Two of these floats, one inside each side wall, carry part of a pool robot's weight in water. One shape must serve both sides, turned half round.

Datum for the right-hand one: the floor under the robot's centre, x right, y rear, z up.

- Net lift: 1.4 N or more each.
- Side wall: inner face at x = 166.5, with two pegs 4.4 mm thick and 22 mm long, pointing inward at y ±38, z 120.
- The wall's ledge below has its top at z = 98.3. Two screws at x 125, y ±28 have heads 8 mm across, up to z = 102; a driver must reach them from above with the float fitted.
- Two ribs stand on the ledge at y ±17, 2.6 mm thick, up to z = 118.
- A gearbox fills y -47 to -97 out to x = 138.5; beyond it a boss reaches z = 104.5.
- Above: a conical door, whose ribs come down to z = 126 where x = 108; another float from z = 136.
- Always wet; 40,000 a year.

The lift asks for about 165 cm³ of foam in a space full of screws and ribs, so I fill what is free and cut round the rest. Closed-cell foam takes such a shape in one pressing, from a weighed charge.

The main block is 92 mm long and runs from the wall in to x = 108, between z = 99.5 and 134. Beside the gearbox it can't be longer, but beyond the gearbox's end it widens to 152 mm, with its underside raised to z = 107.5 over the boss. Because these wings are the same front and rear, one mould serves both sides.

Two notches 10 mm wide let a driver down to the ledge's screws, and two slots of 5.6 mm straddle the ribs. A bevel on the upper inner edge keeps clear of the door. About 191 cm³ remain, for 0.000191 x 865 x 9.81 = 1.6 N.

The peg holes are 4 mm, 0.4 under the pegs, so the float holds by its grip. Everything draws along the pegs.

The part in CadQuery (millimetres):

```python
"""Bay float. One on each side frame's pegs, over its ledge and bevelled under the door; the notches let a driver reach the ledge's screws."""

import math
import cadquery as cq

DRAFT = 1
FINE_DRAFT = 0.6
SIDES = (1, -1)  # rear, front
GEARBOX_X = 92.5
GEARBOX_L = 46
DECK_Z = 94.5
FRAME_X = 166.5
LEDGE_SCREW = (125, 28)
LEDGE_RIB = 17
BAY_PEG, BAY_PEG_D, BAY_PEG_L = (38, 120), 4.4, 22  # y and z of the side frame's two pegs
SHELF_Z = 140


def slab(width, z0, z1, length):
    """A block with rounded corners, from the side frame inward; it narrows by the draft as it goes."""
    plane = cq.Plane(origin=(FRAME_X, 0, (z0 + z1) / 2), xDir=(0, -1, 0), normal=(-1, 0, 0))
    outline = cq.Sketch().rect(width, z1 - z0).vertices().fillet(3)
    return cq.Workplane(plane).placeSketch(outline).extrude(length, taper=DRAFT)


def notches(y, width, z0, z1, length):
    """A pair of drafted notches, cut from the inner end toward the side frame."""
    return (
        cq.Workplane("YZ", origin=(inner, 0, (z0 + z1) / 2))
        .pushPoints([(s * y, 0) for s in SIDES])
        .rect(width, z1 - z0)
        .extrude(length, taper=DRAFT)
    )


def lean(height, draft=FINE_DRAFT):
    return abs(height) * math.tan(math.radians(draft))


(x, y), inner, low, high = LEDGE_SCREW, 108, DECK_Z + 5, SHELF_Z - 6

block = slab(92, low, high, FRAME_X - inner).union(
    slab(152, low + 8, high, FRAME_X - (GEARBOX_X + GEARBOX_L + 1))
)

bevel = (
    cq.Workplane("XZ")
    .polyline([(inner - 1, high - 13), (inner + 11, high + 1), (inner - 1, high + 1)])
    .close()
    .extrude(50, both=True)
)
block = (
    block.cut(bevel)
    .cut(notches(y, 10, low - 2, high + 2, x + 6 - inner))
    .cut(notches(LEDGE_RIB, 5.6, low - 2, DECK_Z + 25, FRAME_X - inner))
)

peg_r, peg_depth = (BAY_PEG_D - 0.4) / 2, BAY_PEG_L + 1
for s in SIDES:
    block = block.cut(
        cq.Workplane(
            obj=cq.Solid.makeCone(
                peg_r,
                peg_r - lean(peg_depth),
                peg_depth,
                cq.Vector(FRAME_X, s * BAY_PEG[0], BAY_PEG[1]),
                cq.Vector(-1, 0, 0),
            )
        )
    )

result = block
```
